A moving jaw of an air gripper carries the customer's finger and runs on rollers in a channel. Datum: channel floor, under the finger's centre; mm.

- Channel 26 wide, 13.2 deep. A 90 degree steel ridge on each wall has its apex 10.6 from the middle, 3.8 up. On each flank of the ridge eight rollers 1.5 x 2.5, 2.7 apart, run between ridge and jaw.
- A loose linkage cover lies flush in the channel floor; only the jaws above keep it there.
- A 4 mm m6 pin, 1.4 outward of the finger's centre, drives the jaw with 112 N applied 17.1 below the floor.
- Finger: four M4 on 19 x 15.5, a 4 mm key across, two 4 mm dowels 19 apart. It pushes back 107 N, 56 above the jaw's face, and 278 N straight.
- 3 mm screws cross the channel 7.4 to 10.4 up. They leave 32.7 of length, including a 0.8 wiper on each end, held by two M3 screws 11 apart at ridge height.
- When closed, the opposite jaw's half begins 17.5 inward.
- 2,000 a year.

The worst roller presses with about 260 N on a 2.5 mm line, so the flanks must be hard, while the finger threads should stay tough. Case-hardening steel 16MnCr5 does both: the jaw is milled, only the stem's flanks are case-hardened, with all holes masked against the carbon, and then ground.

The stem is 25.4 mm wide, 0.3 mm clear of each wall, and 30.1 mm long, which with two wipers leaves 0.5 mm to the cross screws at either end of travel. Each V groove lies one roller diameter off the ridge, with a relief at its root for the grinding wheel.

Above the walls the stem widens to a plate of 33 x 35 x 5.4 mm, which takes the finger. The M4 holes run on into the stem for 6.5 mm of thread. The key slot is 2 mm deep, with a 5 mm seat for a sensor target in its middle. The drive pin is pressed 8 mm deep, two diameters, because its load hangs far below.

CAD program (CadQuery, mm):

```python
"""Jaw. Origin on its underside, 0.15 above the channel floor, under the key slot's middle; +x is the outer end."""

from math import radians, sqrt, tan
import cadquery as cq

CORE = {3: 2.5, 4: 3.3, 5: 4.2}  # tap drills, ISO 261 coarse threads
DRILL_POINT = 140
REAM_STOCK = 0.2
REAM_SHORT = 0.6  # the reamer stops so far above the drill's cone
MOUTH = 0.2  # chamfer of the tapped holes and the target's seat
LEAD_IN = 0.3
PRESS_IN_STEEL = 0.015
CHANNEL_W, FLOOR_Z = 26, 30.6
WALL_Y = CHANNEL_W / 2
WAY_Z = 34.4
WAY_H = 4.8
WAY_APEX_Y = WALL_Y - WAY_H / 2
ROLLER_D = 1.5
JAW_L, JAW_W, JAW_TOP_Z, PLATE_T = 33, 35, 49.5, 5.4
JAW_GAP, JAW_EDGE, JAW_CORNER = 0.3, 0.2, 0.3
JAW_LIFT = 0.15  # the jaws keep the linkage cover in its seat
JAW_Z = FLOOR_Z + JAW_LIFT
JAW_H = JAW_TOP_Z - JAW_Z
STEM_W, STEM_H = CHANNEL_W - 2 * JAW_GAP, JAW_H - PLATE_T
TRACK_Z = WAY_Z - JAW_Z
TRACK_APEX_Y = WAY_APEX_Y - ROLLER_D * sqrt(2)
TRACK_LAND, RELIEF_W, RELIEF_DEPTH = 0.3, 1, 0.3
FOOT_Y = TRACK_APEX_Y + TRACK_Z - TRACK_LAND
KEY_W, KEY_DEPTH = 4, 2  # for a DIN 6885 key, 4 wide
TARGET_D, TARGET_DEPTH = 5, 4.5  # seat of a sensor target, depth
FINGER_PITCH_X, FINGER_PITCH_Y = 19, 15.5
FINGER_THREAD, FINGER_DRILL = 6.5, 8.8  # M4
FINGER_DOWEL_D, FINGER_DOWEL_DEPTH = 4, 5  # H7 for ISO 8734, depth
WIPER_T = 0.8
WIPER_SCREW_PITCH = 11
INNER_SET_BACK, OUTER_SET_BACK = 1, 0.3  # the wipers stop 0.5 short of the screws across the channel
STEM_X0, STEM_X1 = -JAW_L / 2 + INNER_SET_BACK + WIPER_T, JAW_L / 2 - OUTER_SET_BACK - WIPER_T
WIPER_THREAD = 5.2
WIPER_DRILL = 7
DRIVE_PIN_D = 4
DRIVE_PIN_SEAT = 8
DRIVE_PIN_OFFSET = 1.4
BOTH = (1, -1)
FINGER_TAPS = [(s * FINGER_PITCH_X / 2, t * FINGER_PITCH_Y / 2) for s in BOTH for t in BOTH]
WIPER_SCREWS = [(s * WIPER_SCREW_PITCH / 2, 0) for s in BOTH]
FINGER_DOWELS = [(s * FINGER_PITCH_X / 2, 0) for s in BOTH]


def on_base(x, y):
    return cq.Workplane(cq.Plane((x, y, 0), (1, 0, 0), (0, 0, -1)))


def along(x, z, way=1):
    """A place on the middle plane, its z along the jaw and its y up."""
    return cq.Workplane(cq.Plane((x, 0, z), (0, way, 0), (way, 0, 0)))


def point_length(d):
    return d / 2 / tan(radians(DRILL_POINT / 2))


def turned(outline):
    """A solid of revolution about Z from (radius, z) corners."""
    return cq.Workplane("XZ").polyline(outline).close().revolve(360, (0, 0, 0), (0, 1, 0)).val()


def stepped(d, depth, pilot, pilot_depth, mouth):
    """A hole with a chamfered mouth, whose pilot goes deeper and ends in the drill's point."""
    return turned([(0, 0), (d / 2 + mouth, 0), (d / 2, -mouth), (d / 2, -depth), (pilot / 2, -depth),
                   (pilot / 2, -pilot_depth), (0, -pilot_depth - point_length(pilot))])


def tapped(d, thread, drill_depth):
    return stepped(d, thread, CORE[d], drill_depth, MOUTH)


def reamed(d, depth, mouth=MOUTH, tight=0):
    return stepped(d - tight, depth, d - REAM_STOCK, depth + REAM_SHORT, mouth)


def mirrored(half):
    """An outline that is symmetric about its second axis, from its right half."""
    return half + [(-u, v) for u, v in reversed(half)]


root = TRACK_APEX_Y + RELIEF_W / 2
stem = [(FOOT_Y, 0), (FOOT_Y, TRACK_LAND), (root, TRACK_Z - RELIEF_W / 2), (TRACK_APEX_Y - RELIEF_DEPTH, TRACK_Z - RELIEF_W / 2),
        (TRACK_APEX_Y - RELIEF_DEPTH, TRACK_Z + RELIEF_W / 2), (root, TRACK_Z + RELIEF_W / 2),
        (STEM_W / 2, TRACK_Z + STEM_W / 2 - TRACK_APEX_Y), (STEM_W / 2, STEM_H)]
jaw = (
    cq.Workplane("XY", origin=(0, 0, STEM_H))
    .rect(JAW_L, JAW_W)
    .extrude(PLATE_T)
    .edges("|Z")
    .fillet(JAW_CORNER)
    .faces(">Z")
    .edges()
    .chamfer(JAW_EDGE)
)
jaw = jaw.union(
    cq.Workplane("YZ", origin=(STEM_X0, 0, 0)).polyline(mirrored(stem)).close().extrude(STEM_X1 - STEM_X0)
)

# finger face
key_slot = [(KEY_W / 2, JAW_H - KEY_DEPTH), (KEY_W / 2, JAW_H - JAW_EDGE), (KEY_W / 2 + JAW_EDGE, JAW_H)]
jaw = jaw.cut(cq.Workplane("XZ").polyline(mirrored(key_slot)).close().extrude(JAW_W / 2, both=True))
finger_tap = tapped(4, FINGER_THREAD, FINGER_DRILL)
finger_dowel = reamed(FINGER_DOWEL_D, FINGER_DOWEL_DEPTH, LEAD_IN)
jaw = (
    jaw.copyWorkplane(cq.Workplane("XY", origin=(0, 0, JAW_H)))
    .cskHole(TARGET_D, TARGET_D + 2 * MOUTH, 90, TARGET_DEPTH)
    .pushPoints(FINGER_TAPS)
    .cutEach(lambda loc: finger_tap.moved(loc), True)
    .pushPoints(FINGER_DOWELS)
    .cutEach(lambda loc: finger_dowel.moved(loc), True)
)

# drive pin seat and wiper screws
pin_seat = reamed(DRIVE_PIN_D, DRIVE_PIN_SEAT, LEAD_IN, PRESS_IN_STEEL)
jaw = (
    jaw.copyWorkplane(on_base(DRIVE_PIN_OFFSET, 0))
    .pushPoints([(0, 0)])
    .cutEach(lambda loc: pin_seat.moved(loc), True)
)
wiper_tap = tapped(3, WIPER_THREAD, WIPER_DRILL)
for end in (along(STEM_X1, TRACK_Z), along(STEM_X0, TRACK_Z, -1)):
    jaw = (
        jaw.copyWorkplane(end)
        .pushPoints(WIPER_SCREWS)
        .cutEach(lambda loc: wiper_tap.moved(loc), True)
    )

result = jaw
```
